A robot's slewing axis is hollow, and a 20 mm cable harness rises through it past a grease-filled reducer. This part keeps the grease away from the harness. Heights are from the underside of the robot's base. The part is held in the turning turret, in a 44.97 mm bore from 231 up to a shoulder at 250, where the hole narrows to 40 mm. It passes the reducer's 50 mm bore between 131 and 224, then runs in a lip seal for a 45 mm shaft that sits in the fixed base from 131 down to 124. Below the seal is a 56 mm hole down to 102, where an open room begins. The turret turns half a turn each way at up to 175°/s. We need 30 a year.

The seal asks for a 45 mm running surface, and the harness for a wide, smooth way through. A 45 mm tube with a 2.5 mm wall gives both: 40 mm inside, which matches the turret's hole, and 2.5 mm of air all round in the reducer's bore.

It is sawn from stainless 304 tube, turned, then ground where the lip runs. Stainless keeps that surface free of rust without a coating that the lip would wear through.

The pipe is 135 mm long. Its top presses into the turret with 0.03 mm of interference and stops on the shoulder at 250. Its lower end is at 115, 9 mm past the seal, so the lip never runs near the edge. Both ends taper by 1 mm over 2 mm of length. That starts the press fit, but it is too little for the lip: the end is still 43 mm across, and a seal for a 45 mm shaft needs a lead-in from 41.5 mm or less, or the lip can catch and tear. So the seal must go on over a smooth plastic nose, plugged into the pipe's bore, that widens from 41 to 43 mm and is drawn out from below afterwards.

The inner edge of the lower end has a smooth 1 mm radius, because the harness can rub on it whenever the turret turns, and a square edge would chafe it. The taper leaves 1.5 mm of wall there, so 0.5 mm of flat end remains for the nose to butt against. A taper down to 41.5 mm would do without the nose, but would leave only 0.75 mm of wall, too little for that radius.

The part in CadQuery (millimetres):

```python
"""Centre pipe."""

import cadquery as cq

PIPE_D = 45
PIPE_WALL = 2.5
PIPE_Z = (115, 250)
PIPE_ROUND = 1  # inner edge of the lower end, where the harness can rub


def spun(*points):
    """The outline (radius, z) revolved about Z."""
    return cq.Workplane("XZ").polyline(points).close().revolve(360, (0, 0, 0), (0, 1, 0))


def seal_pipe(d, wall, low, high):
    """Its upper end leads into a seat; its lower end needs a fitting nose to pass a seal's lip."""
    pipe = spun((d / 2 - wall, low), (d / 2 - 1, low), (d / 2, low + 2), (d / 2, high - 2), (d / 2 - 1, high), (d / 2 - wall, high))
    return pipe.faces("<Z").edges(cq.selectors.RadiusNthSelector(0)).fillet(PIPE_ROUND)


result = seal_pipe(PIPE_D, PIPE_WALL, *PIPE_Z)
```
